Behind its stop, an SFP+ plug has a cast head 13.55 mm wide, 10 mm high and 10 mm long, with 0.8 mm corners, made of two halves. A cladding is wanted that hides the head's screws and closes a pocket in its underside, 8.9 mm wide, where a sprung release part slides. Neighbouring ports limit it to 14.0 mm wide. Measured from the stop, the underside must be open 5.1 mm wide for the first 2.5 mm, for the host's latch. The castings offer pockets 0.65 mm deep, centred about 7.8 mm back: two below, 4.8 mm either side of the middle, and one in each side, 2.0 mm below the head's top. It goes on over the plug's nose, must stay put under an 18 N push either way, and is needed 200,000 times a year.

Only 0.225 mm is free on each side, so the cladding is 0.2 mm stainless 301 strip, stamped and wrapped. It comes out at 14.0 mm wide. The corners bend to a 0.8 mm radius, four thicknesses, which the head's corners share.

A closed ring could not be wrapped from strip, so the ends meet on top beside one corner. They are spot-welded after fitting, when the sleeve has already sprung over the head.

Four lances, 1 mm wide, are pressed 0.45 mm into the pockets. The lower pair points back and the side pair forward, so each pair blocks one direction. An 18 N push puts 9 N on each lance of 0.2 mm² section, or 45 MPa. The pocket's wall meets the tip 0.35 mm inside the strip's middle, so the root also bends: 9 N × 0.35 mm = 3.2 N·mm on 1 × 0.2² / 6 = 0.0067 mm³ adds about 475 MPa, which makes 520 MPa. Half-hard 301 yields at about 760 MPa and holds; soft 301 would not, so the strip must be ordered half-hard or harder.

A notch 5.4 mm wide and 3 mm long leaves the latch free. Apart from the lances' windows, the rest of the underside stays closed and keeps the release part in its pocket.

CAD program (CadQuery, mm):

```python
"""Sleeve."""

import math

import cadquery as cq

BODY_W = 13.55
HEAD_L, HEAD_Z0, HEAD_Z1, HEAD_R = 10, -0.8, 9.2, 0.8  # corners as round as the sleeve's spring strip bends
PLAY = 0.05
SLEEVE_T, SLEEVE_R, SLEEVE_HOOK, NOTCH_L, NOTCH_W, NOTCH_R = 0.2, HEAD_R, 1.7, 3, 5.4, 0.4
SLEEVE_Y, SLEEVE_Z0, SLEEVE_Z1 = (BODY_W + PLAY + SLEEVE_T) / 2, HEAD_Z0 - SLEEVE_T / 2, HEAD_Z1 + PLAY + SLEEVE_T / 2
LANCE_X, LANCE_Y, LANCE_Z, LANCE_L, LANCE_W, LANCE_SLOT, LANCE_IN = -7.8, 4.8, 7.2, 1.8, 1, 0.3, 0.45


def rounded_block(width, height, radius):
    """A block along the sleeve, with its long edges rounded."""
    return (
        cq.Workplane("YZ", origin=(0, 0, (SLEEVE_Z0 + SLEEVE_Z1) / 2))
        .rect(width, height)
        .extrude(-HEAD_L)
        .edges("|X")
        .fillet(radius)
    )


def pressed_lance(plane):
    """A lance bent inwards, its root at the low end of the plane's x."""
    half = SLEEVE_T / 2
    root = -LANCE_L / 2
    tip_x = -root - 0.05
    bend = math.atan2(LANCE_IN, tip_x - (root + 0.2))
    sin, cos = math.sin(bend), math.cos(bend)
    middle_r = SLEEVE_R + half
    outer_r = SLEEVE_R + SLEEVE_T
    bend_x = root + 0.2 - middle_r * math.tan(bend / 2)
    return (
        cq.Workplane(plane)
        .moveTo(root, -half)
        .lineTo(bend_x, -half)
        .tangentArcPoint((bend_x + outer_r * sin, middle_r - outer_r * cos), relative=False)
        .lineTo(tip_x + half * sin, LANCE_IN - half * cos)
        .lineTo(tip_x - half * sin, LANCE_IN + half * cos)
        .lineTo(bend_x + SLEEVE_R * sin, middle_r - SLEEVE_R * cos)
        .tangentArcPoint((bend_x, half), relative=False)
        .lineTo(root, half)
        .close()
        .extrude(LANCE_W / 2, both=True)
    )


LANCES = [
    *[cq.Plane((LANCE_X, way * LANCE_Y, SLEEVE_Z0), (-1, 0, 0), (0, 0, 1)) for way in (-1, 1)],
    *[cq.Plane((LANCE_X, way * SLEEVE_Y, LANCE_Z), (1, 0, 0), (0, -way, 0)) for way in (-1, 1)],
]

width, height = 2 * SLEEVE_Y, SLEEVE_Z1 - SLEEVE_Z0
sleeve = rounded_block(width + SLEEVE_T, height + SLEEVE_T, SLEEVE_R + SLEEVE_T).cut(
    rounded_block(width - SLEEVE_T, height - SLEEVE_T, SLEEVE_R)
)

# the gap between the ends of the strip
gap = (
    cq.Workplane("YZ")
    .center(SLEEVE_Y - SLEEVE_HOOK - PLAY / 2, SLEEVE_Z1)
    .rect(PLAY, 2 * SLEEVE_T)
    .extrude(-HEAD_L)
)
sleeve = sleeve.cut(gap)

notch = (
    cq.Workplane("XY", origin=(0, 0, SLEEVE_Z0))
    .rect(2 * NOTCH_L, NOTCH_W)
    .extrude(SLEEVE_T, both=True)
    .edges("|Z")
    .fillet(NOTCH_R)
)
sleeve = sleeve.cut(notch)

for plane in LANCES:
    window = (
        cq.Workplane(plane)
        .center(LANCE_SLOT / 2, 0)
        .rect(LANCE_L + LANCE_SLOT, LANCE_W + 2 * LANCE_SLOT)
        .extrude(SLEEVE_T, both=True)
    )
    lance = pressed_lance(cq.Plane(plane.origin, plane.xDir, plane.yDir * -1))
    sleeve = sleeve.cut(window).union(lance)

result = sleeve
```
